Two motor drives in each RF box need this half of a sliding coupling, so 800 a year. It is fixed on a 5 mm motor shaft with a flat 0.5 mm deep, and drives a loose centre piece 20 mm in diameter that has a tongue 7.9 mm wide and 3 mm high across its face, free to slide when the shafts are up to 1 mm out of line. Measured from the shaft's tip, the centre piece's face is 4 mm beyond it and a gear begins 7.5 mm back along the shaft; the motor can give 0.4 N m, and the shaft on the far side, 12 mm from the tip, may be at 3.2 kV peak.

The far shaft's voltage rules out metal, and the hub must still hold a set screw and a sliding edge. PEEK does both, turned and reamed from rod with the slot milled across.

The hub is 20 mm in diameter, like the centre piece, and 10.5 mm long. That leaves 0.5 mm to the gear behind and 0.5 mm to the centre piece in front. The slot is 8 mm wide, 0.1 mm more than the tongue, and 3 mm deep, so the tongue engages 2.5 mm when the centre piece stands midway. That piece is loose and can drift 0.5 mm either way: toward this hub, the tongue touches the slot's floor just as the faces meet, which does no harm; away from it, 2 mm stays engaged. At 0.4 N m the edge pressure then peaks near 4 MPa with the shafts 1 mm out of line, little for PEEK.

Behind the slot, 7.5 mm of bore carries 7 mm of shaft. An M3 set screw in the middle of that length bears on the flat. Being 6 mm long, it sits 2 mm below the surface, so no metal stands out.

The model, in OpenSCAD:

```openscad
// Motor hub. z = 0 is the face next to the gear, 7 mm back from the shaft's tip;
// +z points to the centre piece.

$fn = 96;

MOTOR_SHAFT = 5;
COUPLING_D = 20;
COUPLING_BORE = 7.5;
SLOT = 8;
SLOT_DEEP = 3;
HUB_LONG = COUPLING_BORE + SLOT_DEEP;
HUB_SCREW = 3;
bore = MOTOR_SHAFT;
eps = 0.01;

module hub() {
    difference() {
        cylinder(d = COUPLING_D, h = HUB_LONG);

        // Slot across the top
        translate([-SLOT / 2, -COUPLING_D / 2 - eps, COUPLING_BORE])
            cube([SLOT, COUPLING_D + 2 * eps, SLOT_DEEP + eps]);

        // Motor shaft
        translate([0, 0, -eps])
            cylinder(d = bore, h = HUB_LONG + 2 * eps);

        // Screw hole, from the +x side into the bore
        translate([0, 0, COUPLING_BORE / 2])
            rotate([0, 90, 0])
                cylinder(d = HUB_SCREW, h = COUPLING_D / 2 + eps);
    }
}

hub();
```
